Where an 80 mm column rises through a robot's white dome, a removable cap closes the opening, and a technician lifts it by one finger without tools. The datum is the column's axis at the dome's rim; the dome's crown has a 260 mm radius and its top at 82 mm, and from 87 mm off the axis a tangent shoulder of 100 mm radius carries on from it. The opening is round-ended, 100.6 × 146.6 mm, with its end centres on the axis and 46 mm behind. Inside its edge runs a ledge that reaches 3.3 mm in, 1.5 mm below the dome's surface. Two 6 mm magnets lie 5.5 mm below that surface at radius 54.5, 40° behind each side, and a foam ring, 88 mm outside, must be held with its top at 74 mm. Spilled drinks run over it; 100 a year.

The cap has to continue the dome's curve, yet it needs a stepped edge, a flat seat underneath and a finger grip. Forming from sheet can't give these in one piece, so at 100 a year I print it in resin and paint it white.

The skin is 2.5 mm thick and follows the 260 mm crown and, over the last 8 mm at the tail, the 100 mm shoulder. Its outline is 99.4 × 145.4 mm, which leaves an even 0.6 mm seam. Along the edge the underside is cut back to about 1.4 mm, to lie on the ledge. The full thickness inside drops within the ledge with 0.2 mm of play and so places the cap.

An 83 mm hole clears the column by 1.5 mm, so the cap can slide up it. Round the hole the underside is thickened down to 74 mm, as a flat land for the foam. The inner face leaves 3 mm above each magnet for its partner. At the front, a hooked tab 20 mm wide rises about 7 mm over the surface and leaves about 5 mm under its hook for a finger.

The part in CadQuery (millimetres):

```python
"""Top cap. Closes the dome round the column; two magnets hold it on its seat."""

import math
import cadquery as cq

WALL = 2.5
SEAM = 0.6
GLUE_LINE = 0.08
DOME_R, DOME_H, CROWN_R, SHOULDER_R = 150, 82, 260, 100
CAP_R, CAP_REACH, CAP_BORE = 50, 46, 83  # round-ended cap: radius, distance between its centres, hole for the column
CAP_TAB_W, CAP_TAB_Y, CAP_TAB_Z = 20, (42.5, 46, 50), (83, 85)  # a finger hooks under the tab on its nose
SEAL = (88, 5)
SEAL_Z = 74
SEAT_Z = 54
SEAT_LEDGE = 3
REGISTER_H, REGISTER_PLAY = 1, 0.2  # a step on the ledge places the seat in the dome, and the cap on the seat


def polar(r, degrees):
    return r * math.cos(math.radians(degrees)), r * math.sin(math.radians(degrees))


CROWN_Z = DOME_H - CROWN_R  # centre of the crown; the shoulder is tangent to it and runs through the rim
_rim = math.hypot(DOME_R, CROWN_Z)
_arm = CROWN_R - SHOULDER_R
SHOULDER_ANGLE = math.degrees(math.atan2(DOME_R, -CROWN_Z) - math.acos((_arm ** 2 + _rim ** 2 - SHOULDER_R ** 2) / (2 * _arm * _rim)))
SHOULDER_AT = (polar(_arm, SHOULDER_ANGLE)[1], CROWN_Z + polar(_arm, SHOULDER_ANGLE)[0])


def dome_rim(inset, z=0.0):
    return SHOULDER_AT[0] + math.sqrt((SHOULDER_R - inset) ** 2 - (z - SHOULDER_AT[1]) ** 2)


def dome_height(r, inset):
    if r < polar(CROWN_R - inset, SHOULDER_ANGLE)[1]:
        return CROWN_Z + math.sqrt((CROWN_R - inset) ** 2 - r ** 2)
    return SHOULDER_AT[1] + math.sqrt(max((SHOULDER_R - inset) ** 2 - (r - SHOULDER_AT[0]) ** 2, 0))


def dome_body(inset):
    rise, reach = polar(CROWN_R - inset, SHOULDER_ANGLE)
    rim, knee, apex = (dome_rim(inset), 0), (reach, CROWN_Z + rise), (0, DOME_H - inset)
    return (
        cq.Workplane("XZ")
        .moveTo(*rim)
        .radiusArc(knee, inset - SHOULDER_R)
        .radiusArc(apex, inset - CROWN_R)
        .lineTo(0, 0)
        .close()
        .revolve(360, (0, 0, 0), (0, 1, 0))
    )


def cap_outline(grow, low=0):
    width = 2 * (CAP_R + grow)
    return cq.Workplane("XY", origin=(0, -CAP_REACH / 2, low)).slot2D(CAP_REACH + width, width, 90)


def cap_rim(outer, inner, low, inset):
    """What lies between two outlines of the cap, from low up to a face inside the dome."""
    return (
        cap_outline(outer, low).extrude(DOME_H)
        .cut(cap_outline(inner, low).extrude(DOME_H))
        .intersect(dome_body(inset))
    )


(back, stem, nose), (hook, top), root = CAP_TAB_Y, CAP_TAB_Z, dome_height(CAP_TAB_Y[1], WALL / 2)

seal_land = cq.Workplane("XY", origin=(0, 0, SEAL_Z)).circle((SEAL[0] + 1) / 2).extrude(root - SEAL_Z)

tab = (
    cq.Workplane("YZ", origin=(-CAP_TAB_W / 2, 0, 0))
    .polyline([(back, root), (stem, root), (stem, hook), (nose, hook), (nose, top), (back, top)])
    .close()
    .extrude(CAP_TAB_W)
)
for y, z, r in [(stem, hook, 1), (nose, top, 1), (back, top, 2)]:
    tab = tab.edges("|X").edges(cq.selectors.NearestToPointSelector((0, y, z))).fillet(r)

cap = (
    dome_body(0)
    .cut(dome_body(WALL))
    .intersect(cap_outline(-SEAM / 2).extrude(DOME_H))
    .cut(cap_rim(SEAM, -SEAT_LEDGE - REGISTER_PLAY, SEAT_Z, WALL - REGISTER_H - GLUE_LINE))
    .union(seal_land)
    .union(tab)
    .cut(cq.Workplane("XY").circle(CAP_BORE / 2).extrude(DOME_H))
)

result = cap
```
